Two of these side members link a rubber track's idler wheel to its recoil spring. Each takes half the spring's force from a cross piece and hands it to one end of the idler's axle.

Distances run forward from the axle's centre.
- The axle is 30 mm in diameter and doesn't turn. The spring always pushes it rearward. Its full diameter reaches 7 mm past each member's inner face, and a thinner spigot runs on into the guide block.
- The cross piece, 50 mm high, is welded between the two members from 166 to 186 mm.
- A guide block 70 mm long and 50 mm high, centred on the axle, lies against the outer face.
- The spring gives 35.4 kN when fully squeezed by a stone.
- The wheel with its axle must come out rearward without cutting a weld.
- Mud and stones all round. 240 a year.

Since the spring only ever pushes rearward, the axle needs a seat in front of it and nothing behind. That allows a fork open to the rear, and the complete wheel slides in and out.

The piece is a flat profile, so it is laser-cut from 8 mm S355 plate and welded to the cross piece. The slot is 30.4 mm wide, and its round floor lies 15 mm ahead of the axle's centre, so the axle bears directly on it and no bolt has to carry the thrust. The axle's full diameter covers 7 of the plate's 8 mm, and half of 35.4 kN on 30 x 7 mm is 84 MPa of bearing pressure. In the full 50 x 8 mm section ahead of the floor the same force gives 44 MPa.

The height of 50 mm matches the cross piece and the guide block. The plate runs from 35 mm behind the axle to 186 mm ahead. Small chamfers at the slot's mouth lead the axle in.

The part in OpenSCAD (millimetres):

```openscad
// Yoke cheek. Its fork is open to the rear, and the axle bears on the fork's floor.

$fn = 96;
eps = 0.01;

IDLER_Y = 472;
IDLER_BORE = 30;
SLIDER_L = 70;
SEAT_PLAY = 0.4;
CHEEK_T = 8;
YOKE_H = 50;
BRIDGE_Y = 638;
BRIDGE_T = 20;
SPRING_Y = BRIDGE_Y + BRIDGE_T;

rear = -SLIDER_L / 2;
front = SPRING_Y - IDLER_Y;
half = YOKE_H / 2;
slot = (IDLER_BORE + SEAT_PLAY) / 2;
lead_in = 3;

module fork() {
    translate([-SEAT_PLAY / 2, 0])
        circle(r = slot);
    polygon([
        [-SEAT_PLAY / 2, slot],
        [rear + lead_in, slot],
        [rear - eps, slot + lead_in + eps],
        [rear - eps, -slot - lead_in - eps],
        [rear + lead_in, -slot],
        [-SEAT_PLAY / 2, -slot]
    ]);
}

module cheek() {
    linear_extrude(height = CHEEK_T)
        difference() {
            translate([rear, -half])
                square([front - rear, YOKE_H]);
            fork();
        }
}

cheek();
```
